End frame of a beach drawing machine; it joins a beam to two driven rollers. One a year. Datum: outer face y = 0, inward +y, centre x = 0, sand z = 0.

- Beam: 50 mm square tube, centre z 75, end at y 10; 5.5 mm cross hole along x at y 35.
- Two M8 axles along y at x ±54, z 47, each in two 608 bearings (22 x 7) with outer faces at y 0 and 60 and a loose spacer between them, 12 mm across and 46 long. Up to 140 N upward per roller, 105 mm outside the wall.
- Two NEMA 17 motors, shafts outward, faces at y 5.5, x ±53, z 144; they slide vertically to tension belts.
- Idler on an upright M5 bolt at y 122, sliding 8 mm; clamped faces z 150 and 157; 92 N along +y.
- End stop: two 2.9 mm screws, x ±17, z 115, face y 60.
- Motor leads with 11 x 5 mm plugs pass outward, then into the beam.
- Carriage towers reach y 132, up to z 148.
- Level place on top for a 22 mm adhesive camera foot.
- Sand, salt air.

One piece has to hold the beam, four bearings, two motors and an idler in line, and only one is needed, so it is printed in PETG. It stands on its outer wall while printing. The gussets, shelf brace and axle lobes therefore grow from that wall or the socket block at slopes that need no support.

The wall is 10 mm thick and thinned to 5.5 mm where the motors bolt on, whose screw slots give 17 mm of travel. The socket takes 50 mm of beam with 0.4 mm of play. Eight crush ribs stand 49.95 mm apart over and under the tube, so the end can't rock on its single cross bolt.

Bearing seats are reamed to 21.95 mm for a press fit. At 140 N the outer bearing carries about 425 N, or about 3 N/mm² on its seat. Ribs in each axle passage hold the loose spacer in line until the axle is through. The 8 mm deck has rows of slots for cable ties.

CAD program (CadQuery, mm):

```python
"""Plain housing."""

import math
import cadquery as cq

SIDES = (-1, 1)
WASHER = {3: (3.2, 7, 0.5), 5: (5.3, 15, 1)}  # ISO 7089 M3, ISO 7093 M5: bore, outside, thickness
CLEAR = {2.2: 2.6, 2.9: 3.4, 3: 3.4, 5: 5.5, 8: 8.2}
PILOT = {2.2: 1.7, 2.9: 2.3}
PILOT_DEPTH = {2.2: 6, 2.9: 8.5}
LEAD_IN, PRESS = 0.5, 0.05  # chamfer; interference in plastic
BEARING_D = 22
BEARING_W = 7
BEARING_EDGE = 0.3
MOTOR_W = 42.3
MOTOR_SCREWS = 31
MOTOR_PILOT_D, MOTOR_PILOT_H = 22, 2
SHORT_BELT_CENTRES = 97.165  # 276 mm belt
BEAM_W = 50
BEAM_Z = 75
ROLLER_D = 94
AXLE_X, AXLE_Z = 54, ROLLER_D / 2
SPACER_D = 12
HOUSING_W, WALL, SIDE_WALL, KNEE_Z, GUSSET_FOOT_Z = 160, 10, 5, 130, 111
DECK_Z, DECK_T, DECK_L = 187, 8, 100
TIE_SLOT, TIE_PITCH, TIE_COUNT, TIE_MID_Y = (8, 3.4), (15, 25), (10, 4), 53
SOCKET_W, SOCKET_L = 60, 60
SOCKET_PLAY = 0.4
CRUSH_RIBS_X, CRUSH_RIB_R = (17, 22), 2
LOBE_R, LOBE_BLEND, LOBE_ROOT_X, LOBE_ROOT_Y, ARCH_Z = 16, 8, 47, 12, 40
AXLE_PASSAGE, SEAT_D, SEAT_DEPTH = 18, BEARING_D - PRESS, BEARING_W - BEARING_EDGE
PASSAGE_RIBS, PASSAGE_RIB_W, RIBBED_BORE = 4, 2.5, SPACER_D + 0.7
CROSS_BOLT_Y = 35
MOTOR_X, MOTOR_TRAVEL, SHAFT_SLOT = 53, 17, 10
MOTOR_Y = 5.5  # floor of the motor's pocket
MOTOR_Z = AXLE_Z + math.sqrt(SHORT_BELT_CENTRES**2 - (AXLE_X - MOTOR_X) ** 2)
WIRE_HOLES, WIRE_SLOT = ((-37, 103), (37, 95)), (13, 8)  # drawn out to pass a JST XH plug
BEAM_WIRE_Z, BEAM_WIRE_SLOT = 92, (18, 8)  # passes the second plug beside the first lead
SEAM, SEAM_Z = (68, 0.25, 1), 146
SHELF_L, SHELF_Z, SHELF_T, BRACE_Y, BRACE_Z = 150, 157, 7, 103, 122
BELT_END_Y = 122
IDLER_TRAVEL = 8
IDLER_SLACK = 1
HOME_SCREW_X = 17
HOME_SCREW_Z = 115


def housing_body():
    """The housing before its deck slots, seam and idler slot are cut. It is printed on its outer wall."""
    half, under_deck, under_shelf = HOUSING_W / 2, DECK_Z - DECK_T, SHELF_Z - SHELF_T
    knee_x, knee_z = half - AXLE_X, KNEE_Z - AXLE_Z
    turn = math.atan2(knee_z, knee_x) - math.acos(LOBE_R / math.hypot(knee_x, knee_z))
    tangent = (AXLE_X + LOBE_R * math.cos(turn), AXLE_Z + LOBE_R * math.sin(turn))
    middle = (turn - math.pi / 2) / 2
    outline = (
        cq.Workplane("XZ")
        .moveTo(0, DECK_Z)
        .lineTo(half, DECK_Z)
        .lineTo(half, KNEE_Z)
        .lineTo(*tangent)
        .threePointArc(
            (AXLE_X + LOBE_R * math.cos(middle), AXLE_Z + LOBE_R * math.sin(middle)),
            (AXLE_X, AXLE_Z - LOBE_R),
        )
        .lineTo(BEAM_W / 2, ARCH_Z)
        .lineTo(0, ARCH_Z)
        .close()
        .extrude(-DECK_L)
        .mirror("YZ", union=True)
    )

    # socket block and axle lobes
    lobe_top, blend = AXLE_Z + LOBE_R, LOBE_BLEND * (1 - math.sqrt(0.5))
    housing = (
        cq.Workplane("XZ")
        .moveTo(0, ARCH_Z)
        .lineTo(BEAM_W / 2, ARCH_Z)
        .lineTo(AXLE_X, AXLE_Z - LOBE_R)
        .threePointArc((AXLE_X + LOBE_R, AXLE_Z), (AXLE_X, lobe_top))
        .lineTo(SOCKET_W / 2 + LOBE_BLEND, lobe_top)
        .threePointArc((SOCKET_W / 2 + blend, lobe_top + blend), (SOCKET_W / 2, lobe_top + LOBE_BLEND))
        .lineTo(SOCKET_W / 2, SHELF_Z)
        .lineTo(0, SHELF_Z)
        .close()
        .extrude(-SOCKET_L)
        .mirror("YZ", union=True)
    )
    # the lobes grow out of the block at 45 degrees
    for i in SIDES:
        housing = housing.cut(
            cq.Workplane("XY")
            .polyline([
                (i * LOBE_ROOT_X, 0),
                (i * half, 0),
                (i * half, LOBE_ROOT_Y + half - LOBE_ROOT_X),
                (i * LOBE_ROOT_X, LOBE_ROOT_Y),
            ])
            .close()
            .extrude(BEAM_Z)
        )

    # outer wall and side gussets
    wall = (
        cq.Workplane("YZ")
        .polyline([(0, 0), (WALL, 0), (WALL, GUSSET_FOOT_Z), (DECK_L, under_deck), (DECK_L, DECK_Z), (0, DECK_Z)])
        .close()
        .extrude(HOUSING_W, both=True)
        .intersect(outline)
        .cut(
            cq.Workplane("XY", origin=(0, WALL, 0))
            .box(HOUSING_W - 2 * SIDE_WALL, DECK_L, under_deck, centered=(True, False, False))
        )
    )
    # shelf for the long belt's pulley, on a brace
    shelf = (
        cq.Workplane("YZ")
        .polyline([(SOCKET_L, BRACE_Z), (BRACE_Y, under_shelf), (SHELF_L, under_shelf), (SHELF_L, SHELF_Z), (SOCKET_L, SHELF_Z)])
        .close()
        .extrude(SOCKET_W / 2, both=True)
        .edges("|Z and >Y")
        .fillet(3)
    )
    housing = housing.union(wall).union(shelf)

    # beam socket with its lead-in and cross bolt
    housing = housing.cut(
        cq.Workplane("XZ", origin=(0, WALL, BEAM_Z))
        .rect(BEAM_W + SOCKET_PLAY, BEAM_W + SOCKET_PLAY)
        .extrude(-(SOCKET_L - WALL))
    )
    housing = housing.cut(
        cq.Workplane("YZ", origin=(0, CROSS_BOLT_Y, BEAM_Z)).circle(CLEAR[5] / 2).extrude(SOCKET_W / 2, both=True)
    )
    for i in SIDES:
        housing = housing.cut(
            cq.Workplane("YZ", origin=(i * SOCKET_W / 2, CROSS_BOLT_Y, BEAM_Z))
            .circle(WASHER[5][1] / 2 + LEAD_IN)
            .extrude(i * LOBE_BLEND)
        )
    # crush ribs over and under the tube keep the housing from rocking on its bolt; as printed they are 0.1 to 0.2 tighter
    rib_z = (BEAM_W - PRESS) / 2 + CRUSH_RIB_R
    for x in CRUSH_RIBS_X:
        housing = housing.union(
            cq.Workplane("XZ", origin=(0, WALL, BEAM_Z))
            .pushPoints([(i * x, j * rib_z) for i in SIDES for j in SIDES])
            .circle(CRUSH_RIB_R)
            .extrude(-(SOCKET_L - WALL))
        )
    mouth = BEAM_W + SOCKET_PLAY + 4 * LEAD_IN
    housing = housing.cut(
        cq.Workplane("XZ", origin=(0, SOCKET_L, BEAM_Z)).rect(mouth, mouth).extrude(3 * LEAD_IN, taper=45)
    )

    # ribs in each axle's passage keep the loose spacer in line until the axle is through
    passage = (
        cq.Workplane("XZ")
        .circle(AXLE_PASSAGE / 2)
        .extrude(-SOCKET_L)
        .cut(
            cq.Workplane("XZ")
            .polarArray(AXLE_PASSAGE / 2, 45, 360, PASSAGE_RIBS)
            .rect(AXLE_PASSAGE - RIBBED_BORE, PASSAGE_RIB_W)
            .extrude(-SOCKET_L)
        )
    )
    # seats for 608 bearings; their shoulders at 45 degrees lead the spacer in between the ribs
    seat_end = SEAT_DEPTH + (SEAT_D - SPACER_D) / 2
    seat = (
        cq.Workplane("XY")
        .polyline([
            (0, 0),
            (SEAT_D / 2 + LEAD_IN, 0),
            (SEAT_D / 2, LEAD_IN),
            (SEAT_D / 2, SEAT_DEPTH),
            (SPACER_D / 2, seat_end),
            (0, seat_end),
        ])
        .close()
        .revolve(360, (0, 0, 0), (0, 1, 0))
    )
    for i in SIDES:
        housing = (
            housing.cut(passage.translate((i * AXLE_X, 0, AXLE_Z)))
            .cut(seat.translate((i * AXLE_X, 0, AXLE_Z)))
            .cut(seat.mirror("XZ").translate((i * AXLE_X, SOCKET_L, AXLE_Z)))
        )

    # screws for the carriage's end stop
    housing = housing.cut(
        cq.Workplane("XZ", origin=(0, SOCKET_L, 0))
        .pushPoints([(i * HOME_SCREW_X, HOME_SCREW_Z) for i in SIDES])
        .circle(PILOT[2.9] / 2)
        .extrude(PILOT_DEPTH[2.9])
    )

    # NEMA 17 faces, slotted to tension the belts
    motors = [(i * MOTOR_X, MOTOR_Z) for i in SIDES]
    screws = [(x + i * MOTOR_SCREWS / 2, z + j * MOTOR_SCREWS / 2) for x, z in motors for i in SIDES for j in SIDES]
    housing = housing.cut(
        cq.Workplane("XZ", origin=(0, WALL, 0))
        .pushPoints(motors)
        .rect(MOTOR_W + 0.6, MOTOR_W + MOTOR_TRAVEL)
        .extrude(WALL - MOTOR_Y)
    )
    housing = housing.cut(
        cq.Workplane("XZ", origin=(0, MOTOR_Y, 0))
        .pushPoints(motors)
        .slot2D(MOTOR_TRAVEL + MOTOR_PILOT_D + 0.4, MOTOR_PILOT_D + 0.4, 90)
        .extrude(MOTOR_PILOT_H + 0.3)
    )
    housing = housing.cut(
        cq.Workplane("XZ").pushPoints(motors).slot2D(MOTOR_TRAVEL + SHAFT_SLOT, SHAFT_SLOT, 90).extrude(-WALL)
    )
    housing = housing.cut(
        cq.Workplane("XZ").pushPoints(screws).slot2D(MOTOR_TRAVEL + CLEAR[3], CLEAR[3], 90).extrude(-WALL)
    )
    # ways for the motor leads
    housing = housing.cut(cq.Workplane("XZ").pushPoints(WIRE_HOLES).slot2D(*WIRE_SLOT).extrude(-WALL))
    housing = housing.cut(
        cq.Workplane("XZ").pushPoints([(0, BEAM_WIRE_Z)]).slot2D(*BEAM_WIRE_SLOT).extrude(-WALL)
    )
    return housing


housing = housing_body().cut(
    cq.Workplane("XY", origin=(0, TIE_MID_Y, DECK_Z))
    .rarray(*TIE_PITCH, *TIE_COUNT)
    .slot2D(*TIE_SLOT, 90)
    .extrude(-DECK_T)
)
# fine seam across the wall, between the motors
housing = housing.cut(cq.Workplane("XY", origin=(0, 0, SEAM_Z)).box(*SEAM, centered=(True, False, True)))
# the idler's bolt slides to tension the long belt
housing = housing.cut(
    cq.Workplane("XY", origin=(0, BELT_END_Y + IDLER_SLACK - IDLER_TRAVEL / 2, SHELF_Z))
    .slot2D(IDLER_TRAVEL + CLEAR[5], CLEAR[5], 90)
    .extrude(-SHELF_T)
)

result = housing
```
